- Guides and seals the 25.4 mm chromed rod of an air cylinder, and must come out from the front for new seals.
- Datum: the head block's front face, on the rod's axis.
- Behind the datum, a 33.34 mm bore in the head locates the gland; an O-ring in that bore seals from 2.5 to 4.9 mm deep. The rod's inner parts leave 16 mm of depth free.
- Ahead of it, a retainer 15.9 mm thick has a 1 5/8-16 UN thread.
- Ahead of the retainer, the mounting standard asks for a 38.07 mm pilot, 6.35 mm proud overall.
- To hold: a lip seal and a double-lip wiper, both 1 × 1 5/16 in. The seal is 4.4 mm long and carries a 0.8 mm washer. The wiper's body is 4.6 mm long, and its scraping lip stands 1.8 mm ahead of that.
- Air at 17.2 bar, not oiled; the load has its own guides. Tightened to 65 N m.
- One per cylinder, 1,000 a year.

Phosphor bronze lets the gland be its own bearing on the chromed rod, with no separate bush.

- The bearing land is 13.6 mm long and lies inboard of the seals, where grease stays and dust doesn't reach.
- The seal groove is 5.6 mm wide for the 5.2 mm of seal and washer. The wiper's is 4.8 mm, and a 29 mm mouth in front lets its lip scrape outward.
- The 33.30 mm pilot reaches 11 mm into the head, well past the O-ring, with a tapered lead so it doesn't cut the ring.
- The thread's larger diameter forms the shoulder that seats on the head.
- Four slots, 5.6 wide and 2.8 deep, take a wrench. They are cut in a 36 mm crown, so burrs stay clear of the 38.07 mm pilot.

Pilot, thread, bore and grooves are turned in one chucking, which keeps them concentric.

The part in build123d (millimetres):

```python
"""Gland."""

from build123d import *

IN = 25.4
ROD_D = 1 * IN
RETAINER_T = 0.625 * IN
EDGE = 0.4  # edge break
LEAD_IN = 0.6  # chamfer at bores and spigots
HEAD_BORE = 1.3125 * IN  # the head's bore, which locates the gland
NOSE_D, NOSE_L = 38.07, 0.25 * IN  # NFPA pilot of a 1 in rod
CROWN_D, CROWN_L, GLAND_SLOT_W = 36, 2.8, 5.6
GLAND_THREAD, GLAND_PITCH = 1.625 * IN, IN / 16  # 1 5/8-16 UN
GLAND_FRONT = RETAINER_T + NOSE_L  # from its shoulder
GLAND_MOUTH = 29
PILOT_L, PILOT_FIT, PILOT_LEAD_L = 11, 0.04, 1.6
SEAL_GROOVE_D = 1.3125 * IN
WIPER_GROOVE_AT, WIPER_GROOVE_W = 4.2, 4.8  # from the gland's front
SEAL_GROOVE_AT, SEAL_GROOVE_W = 12.4, 5.6


def half_section(points):
    """A half section, as (radius, z), to be turned about Z."""
    with BuildSketch(Plane.XZ) as section:
        with BuildLine():
            Polyline(*points, close=True)
        make_face()
    return section.sketch


def thread_chamfer(pitch):
    return round(0.7 * pitch, 1)


def gland_nose():
    """The gland's outside from its front to the thread, with z = 0 at the shoulder."""
    crown, c = CROWN_L - GLAND_FRONT, thread_chamfer(GLAND_PITCH)
    return [(CROWN_D / 2 - EDGE, -GLAND_FRONT), (CROWN_D / 2, EDGE - GLAND_FRONT), (CROWN_D / 2, crown), (NOSE_D / 2 - EDGE, crown), (NOSE_D / 2, crown + EDGE),
            (NOSE_D / 2, -RETAINER_T), (GLAND_THREAD / 2 - c, -RETAINER_T), (GLAND_THREAD / 2, c - RETAINER_T)]


def gland_pilot():
    """The gland's outside from its inner end to the thread"""
    r, c = (HEAD_BORE - PILOT_FIT) / 2, thread_chamfer(GLAND_PITCH)
    return [(r - LEAD_IN, PILOT_L), (r, PILOT_L - PILOT_LEAD_L), (r, 0), (GLAND_THREAD / 2 - c, 0), (GLAND_THREAD / 2, -c)]


r, wiper = ROD_D / 2, WIPER_GROOVE_AT - GLAND_FRONT
inside = [(r + LEAD_IN, PILOT_L), (r, PILOT_L - PILOT_LEAD_L), (r, wiper), (GLAND_MOUTH / 2, wiper), (GLAND_MOUTH / 2, -GLAND_FRONT)]
with BuildPart() as gland:
    revolve(half_section(gland_nose() + gland_pilot()[::-1] + inside), Axis.Z)
    for at, width in ((WIPER_GROOVE_AT, WIPER_GROOVE_W), (SEAL_GROOVE_AT, SEAL_GROOVE_W)):
        with Locations((0, 0, at + width / 2 - GLAND_FRONT)):
            Cylinder(SEAL_GROOVE_D / 2, width, mode=Mode.SUBTRACT)
    with BuildSketch(Plane.XY.offset(-GLAND_FRONT)):  # four slots for the gland wrench
        Rectangle(GLAND_THREAD, GLAND_SLOT_W)
        Rectangle(GLAND_SLOT_W, GLAND_THREAD)
    extrude(amount=CROWN_L, mode=Mode.SUBTRACT)

result = gland.part
```
